Each stator tooth needs a former on which its coil is wound before it goes into the motor, and which then insulates coil from core. The coil has 105 turns of 1.15 mm wire, works on a 200 V inverter and reaches about 120 °C. It is later set in resin.

Measure radii from the motor's axis. The tooth is 18 wide and 50 long, with sharp edges. The former slides on from outside until it meets the tooth's shoe at radius 62. A flat steel wall closes the space at 85.5, with a 0.25 film before it. Teeth stand 30 degrees apart, and a folded film 1.1 thick parts neighbouring coils. A ring-shaped circuit board rests on the formers, 15 beyond the core's rear end.

It must not feed a flame. Quantity: 36,000 a year.

I make it one closed bobbin, so no joint lies between wire and steel. It is moulded in flame-retardant PBT with 30 % glass. The mould's cores meet inside the barrel and two slides form the winding space.

The barrel's inside is 18.1 x 50.8 mm in the middle and widens by 0.5 degrees toward both mouths, which frees the cores. Its wall is at least 0.8 mm, because every tenth comes off the copper. The inside corners have a radius of 0.5 mm; the 0.4 mm of room at each end of the core lets them clear the tooth's sharp edges.

The cheeks follow the 30 degree sector: 32 mm wide at the shoe, 43.8 mm at the outside. They stand 15 mm past the core at both ends, wider and taller than the coil, and so also carry the board.

CAD program (CadQuery, mm):

```python
"""Tooth insulator."""

from math import radians, tan
import cadquery as cq

SHEET = 0.5
SHEETS = 100
STACK = SHEET * SHEETS
TEETH = 12
TOOTH_WIDE = 18
SHOE_AT = 62
YOKE_AT = 85.5
LINER, SADDLE, CHEEK_HIGH, LINER_DRAFT, LINER_PLAY = 0.8, 1.5, 15, 0.5, 0.05  # tooth insulator
LINER_R, LINER_END_ROOM = 0.5, 0.4  # its inside corners, and the room at each end of the stack that lets them clear the tooth
FILM = 0.25


def lean(depth, angle):
    return depth * tan(radians(angle))


CHEEK_BACK, INNER_CHEEK, OUTER_CHEEK = YOKE_AT - FILM - LINER_PLAY, 16, 21.9  # half widths, at the cheeks' backs
COIL_FROM, COIL_TO = SHOE_AT + LINER + lean(INNER_CHEEK, LINER_DRAFT), CHEEK_BACK - LINER - lean(OUTER_CHEEK, LINER_DRAFT)
BOBBIN_MIDDLE = (SHOE_AT + CHEEK_BACK) / 2
COIL_WINDOW = (TOOTH_WIDE / 2 + LINER_PLAY + lean(BOBBIN_MIDDLE - SHOE_AT, LINER_DRAFT) + LINER, STACK / 2 + SADDLE)  # half sizes


def insulator_outside():
    """Two cheeks that are wider than the coil, on a barrel that is closed all round and runs into them with a radius."""
    half, crest = COIL_WINDOW
    inner = [(SHOE_AT, 0), (SHOE_AT, INNER_CHEEK), (SHOE_AT + LINER, INNER_CHEEK + lean(LINER, 180 / TEETH)), (COIL_FROM, 0)]
    outer = [(CHEEK_BACK, 0), (CHEEK_BACK, OUTER_CHEEK), (CHEEK_BACK - LINER, OUTER_CHEEK), (COIL_TO, 0)]
    cheeks = (
        cq.Workplane("XY")
        .polyline(inner).close()
        .polyline(outer).close()
        .extrude(STACK / 2 + CHEEK_HIGH, both=True)
    )
    shoulder = crest - lean(half, LINER_DRAFT)
    barrel = (
        cq.Workplane("YZ", origin=(SHOE_AT, 0, 0))
        .polyline([(0, crest), (half, shoulder), (half, -shoulder), (0, -crest)]).close()
        .extrude(CHEEK_BACK - SHOE_AT)
        .edges("|X and >Y").fillet(SADDLE)
    )
    return (
        cheeks.union(barrel)
        .edges("not |X")
        .edges(cq.selectors.BoxSelector((SHOE_AT, 0.1, -crest), (CHEEK_BACK, half + 0.1, crest)))
        .fillet(LINER_R)
        .mirror("XZ", union=True)
    )


def insulator_inside():
    """The tooth's room, which widens toward both ends."""
    room = (
        cq.Sketch()
        .rect(TOOTH_WIDE + 2 * LINER_PLAY, STACK + 2 * LINER_END_ROOM)
        .vertices()
        .fillet(LINER_R)
    )
    return (
        cq.Workplane("YZ", origin=(BOBBIN_MIDDLE, 0, 0))
        .placeSketch(room)
        .extrude(BOBBIN_MIDDLE - SHOE_AT, taper=-LINER_DRAFT)
        .mirror("YZ", (BOBBIN_MIDDLE, 0, 0), union=True)
    )


half, crest = COIL_WINDOW
insulator = (
    insulator_outside()
    .cut(insulator_inside())
    .faces("<X or >X")
    .edges(cq.selectors.BoxSelector((SHOE_AT - 1, -half, -crest), (CHEEK_BACK + 1, half, crest)))
    .fillet(LINER_R + LINER)
)

result = insulator
```
